An FPV camera sits in the nose of a small quadcopter, between two of these, one each side. Take the tilt axis where it meets the camera's side as datum; mm.

The camera is 14 wide over two round bosses on the axis, 4 across, each with an M2 thread 3.1 deep. Behind its front shoulder, which lies 0.8 behind the axis, the case is 0.2 narrower per side; ahead of it, 0.8 or more. The lens reaches 9.6 ahead and is 11.6 across. The pilot sets the tilt by hand, at least 35 degrees up and down; it must stay there and not swing much further.

The frame is two plates whose outer faces lie 11 above and 11 below the axis, and whose front edges come to 1.8 behind it. An M2 screw enters each from outside, 3.9 behind the axis and 2.5 outboard of the datum. At the axis there is 6.8 of room outboard, screw head included. A head-on knock gives 30 N rearward on one of them. Yearly need: 8,000.

PA6 bends before it breaks, which suits a part that meets furniture first, and 8,000 a year justify a mould.

The shape is a half ring 4 mm thick and 12.5 mm in outer radius. Its two lips, 1.5 mm thick, lie outside the plates under the M2 screws, so a 30 N knock reaches the plates as about 15 N per lip. Two spokes, 1.6 mm wide, hold the pivot hub. Between the ends of travel only a 0.3 mm boss on the hub touches the camera, which keeps the friction at the pivot.

The spokes stand 50 degrees either side of straight ahead. Ribs 1 mm high on them overlap the case by 0.5 mm and catch its shoulder at 40 degrees of tilt.

Top and bottom are alike, so the same piece turned over fits the other side. The nose reaches 10.5 mm ahead and covers a level lens; a lens tilted 25 degrees stands about 0.5 mm proud of it.

The model, in build123d:

```python
"""Cheek. A half ring on two spokes. Its lips lie outside the plates; x runs aft, +z away from the camera.
The origin is on the tilt axis at half the ring's thickness, 2.3 outboard of the camera's side."""

from math import cos, hypot, radians, sin, tan
from build123d import *

MOTOR_X, MOTOR_Y = 38.4, 32.0
DUCT_TURN = 42.5  # turn of the ring round a propeller, whose lugs take the plates' screws; here, as in all places on the craft, x runs to its left and y aft
CORNERS = [(-1, -1), (1, -1), (1, 1), (-1, 1)]
M2_CLEAR = 2.2
HEAD_H = 1.2
DUCT_H = 22.0
LUG_CIRCLE = 30.3
LUG_ANGLES = (-60, 0, 60)
DRAFT = 1.0
CHEEK_T, CHEEK_LIP, CHEEK_BOSS, CHEEK_HUB_R, CHEEK_RIM = 4.0, 1.5, 0.3, 2.6, 2.3
CHEEK_SPOKE, CHEEK_SPOKE_ANGLE, CHEEK_CENTRE = 1.6, 50, 2.0
CHEEK_RIB = (2.5, 6.4, 1.0)  # from, to and height of the ribs on the spokes, which end the camera's tilt
PIVOT_Y = -45.0
CAMERA_W = 14.0
DUCT_Z = HEAD_H + CHEEK_LIP
TOP = (Align.CENTER, Align.CENTER, Align.MAX)


def polar(radius, angle):
    return radius * cos(radians(angle)), radius * sin(radians(angle))


def duct_place(sx, sy):
    turn = {(-1, -1): DUCT_TURN, (1, -1): 180 - DUCT_TURN, (1, 1): 180 + DUCT_TURN, (-1, 1): -DUCT_TURN}[sx, sy]
    return Pos(sx * MOTOR_X, sy * MOTOR_Y, DUCT_Z) * Rot(0, 0, turn)


DUCTS = [duct_place(*corner) for corner in CORNERS]
LUGS = [tuple((duct * Pos(*polar(LUG_CIRCLE, a))).position)[:2] for duct in DUCTS for a in LUG_ANGLES]
NOSE_LUGS = sorted(p for p in LUGS if p[1] < -MOTOR_Y)
CHEEK_HOLE = (NOSE_LUGS[1][1] - PIVOT_Y, NOSE_LUGS[1][0] - CAMERA_W / 2 - CHEEK_BOSS - CHEEK_T / 2)  # behind the pivot; off the mid-plane

inner, outer, tail = DUCT_H / 2, DUCT_H / 2 + CHEEK_LIP, CHEEK_HOLE[0] + CHEEK_T / 2
front = CHEEK_CENTRE - outer + CHEEK_RIM
with BuildSketch() as side:
    with BuildLine():
        Polyline((CHEEK_CENTRE - 0.5, inner), (tail, inner), (tail, outer), (CHEEK_CENTRE, outer))
        ThreePointArc((CHEEK_CENTRE, outer), (CHEEK_CENTRE - outer, 0), (CHEEK_CENTRE, -outer))
        Polyline((CHEEK_CENTRE, -outer), (tail, -outer), (tail, -inner), (CHEEK_CENTRE - 0.5, -inner))
        ThreePointArc((CHEEK_CENTRE - 0.5, -inner), (front, 0), (CHEEK_CENTRE - 0.5, inner))
    make_face()
    Circle(CHEEK_HUB_R)
    for way in (-1, 1):
        with Locations(Rot(0, 0, 180 + way * CHEEK_SPOKE_ANGLE)):
            Rectangle(10.0, CHEEK_SPOKE, align=(Align.MIN, Align.CENTER))
    fillet([v for v in side.vertices() if v.X < 0.5 and hypot(v.X - CHEEK_CENTRE, v.Y) < outer - 0.5], 0.7)
with BuildPart() as cheek:
    extrude(side.sketch, amount=CHEEK_T / 2)
    walls = [f for f in cheek.faces() if abs(f.normal_at().Z) < 0.5 and abs(f.normal_at().Y) < 0.9999]
    draft([f for f in walls if f.center().X < tail - 0.1 and hypot(f.center().X - CHEEK_CENTRE, f.center().Y) < outer - 0.5], Plane.XY, DRAFT)
    mirror(about=Plane.XY)
    with BuildSketch(Plane.XZ):  # the lips end round about their screws
        with Locations((tail, 0)):
            Rectangle(CHEEK_T - 0.6, CHEEK_T + 1)
        with Locations((tail - CHEEK_T / 2 - 0.1, 0)):
            Circle(CHEEK_T / 2, mode=Mode.SUBTRACT)
    extrude(amount=outer + 1, both=True, mode=Mode.SUBTRACT)
    Cylinder(CHEEK_HUB_R - 0.4, CHEEK_T / 2 + CHEEK_BOSS, align=TOP)
    start, end, height = CHEEK_RIB
    with Locations(*[Rot(0, 0, 180 + way * CHEEK_SPOKE_ANGLE) * Pos((start + end) / 2, 0, -CHEEK_T / 2) for way in (-1, 1)]):
        Box(end - start, CHEEK_SPOKE - CHEEK_T * tan(radians(DRAFT)) - 0.02, height, align=TOP)
    Hole(M2_CLEAR / 2)
    with Locations((CHEEK_HOLE[0], 0, CHEEK_HOLE[1])):
        Cylinder(M2_CLEAR / 2, 2 * outer + 2, rotation=(90, 0, 0), mode=Mode.SUBTRACT)

result = cheek.part
```
